A depth camera looks out through a round port in a robot's front cover. The port needs a bright ring that finishes its edge.

Datum: the port's centre, 0.5 mm under the cover's surface; z outward along the port's axis, which points 14° above level.
- Seat in the cover: 45 mm across at z 0, narrowing inward by 16° a side. The cover is round: its surface meets the seat at about z 1 above and below, but at z −1.5 at the sides.
- A dark funnel joins behind at z −3, with a 33 mm bore and a 37 mm rim.
- The camera's lens is about 5 mm behind the datum. It looks out level and sees 50° to either side and 37.5° up and down; the ring may not enter its view.
- Visitors touch it, and it is wiped daily. It must keep its shine.

1,200 rings a year, with no load but a fingertip.

A metal-looking ring this small is cheapest as a moulding, and ABS takes chrome plating well.

The outside follows the seat's 16° taper with 0.05 mm play all round, which leaves room for about 0.02 mm of plating and a film of glue. The taper centres the ring and stops it going in too far.

The ring runs from z −3, where the funnel is bonded on, to z 1, which is about level with the cover above and below and 2.5 mm proud of it at the sides. The bore is 33 mm to match the funnel, and opens to 36 mm at the front. The camera looks out level through the tilted ring, so its view comes nearest at the lower corners. They meet the plane of the ring's front 7.5 mm ahead of the lens, 7.5 × tan 50° = 8.9 mm to the side and 6.1 mm below the ring's axis. That needs √(8.9² + 6.1²) = 11 mm of radius, besides the lens's own, and the ring is open to 18 mm there, so it stays out of sight. A bevel on the outer edge leaves no sharp corner to catch a cloth.

The model, in build123d:

```python
"""Port bezel. A bright ring in the front shell. Z points out of the body."""

import math
from build123d import *

PORT_TILT = 14
PORT_D = 45
PORT_BORE = 33


def slope(angle):
    return math.tan(math.radians(angle))


seat = lambda z: PORT_D / 2 - 0.05 + z * slope(PORT_TILT + 2)
with BuildPart() as bezel:
    with BuildSketch(Plane.XZ):
        Polygon((seat(-3), -3), (seat(0), 0), (seat(0), 0.6), (seat(0) - 0.6, 1), (PORT_BORE / 2 + 1.5, 1), (PORT_BORE / 2, -0.5), (PORT_BORE / 2, -3), align=None)
    revolve(axis=Axis.Z)

result = bezel.part
```
